- End stop on the free end of a caliper's adjusting screw. It keeps the finger nut from running off and covers the screw's end, which sticks out where hands and sleeves pass.
- Datum: the face towards the nut.
- Screw: M3.5 × 0.6, entering 5 mm from the datum, with a 0.3 mm chamfer on its end.
- Nut: 13.5 mm in diameter, with a flat end and a 3.5 mm threaded hole.
- Fingers may run the nut against it with 0.3 N·m, about 400 N of thrust. It must not come loose.
- Handled with oily fingers in a workshop.
- 2,000 yearly.

A ball leaves nothing sharp for hands or sleeves to catch on. At 13 mm it is close to the nut's diameter. A collar 5.5 mm in diameter and 0.7 mm long gives the nut a flat face to stop against, and gives the drill a flat start.

The hole is blind, so the screw's end stays covered. The thread is 6.2 mm deep and the drilling 7.5 mm, which lets the screw enter its full 5 mm before the tap's run-out. More than 4 mm of metal remains beyond the drill point. Thread locker keeps the ball on when the nut is run against it.

It is free-cutting steel, drilled and tapped from the collar end. The near half is turned, the far half is formed by the parting blade, and the ball is polished and blackened.

The part in CadQuery (millimetres):

```python
"""Ball."""

from math import radians, sqrt, tan
import cadquery as cq

THREAD_D = 3.5
PITCH = 0.6
BALL_D, COLLAR_D, COLLAR_L = 13, 5.5, 0.7
BALL_TAP = 6.2
BALL_DRILL = 7.5
DRILL_POINT = 118
BALL_CENTRE = COLLAR_L + sqrt(BALL_D**2 - COLLAR_D**2) / 2


def tapped_hole(d, pitch, tap, drill):
    """A blind threaded hole from below, with its depths measured up from z = 0."""
    r = (d - pitch) / 2
    return (
        cq.Workplane("XZ")
        .polyline([
            (0, -d),
            (d / 2, -d),
            (d / 2, tap),
            (r, tap),
            (r, drill),
            (0, drill + r / tan(radians(DRILL_POINT / 2))),
        ])
        .close()
        .revolve(360, (0, 0, 0), (0, 1, 0))
    )


ball = (
    cq.Workplane("XY", origin=(0, 0, BALL_CENTRE))
    .sphere(BALL_D / 2)
    .union(cq.Workplane("XY").circle(COLLAR_D / 2).extrude(BALL_CENTRE))
    .cut(tapped_hole(THREAD_D, PITCH, BALL_TAP, BALL_DRILL))
)

result = ball
```
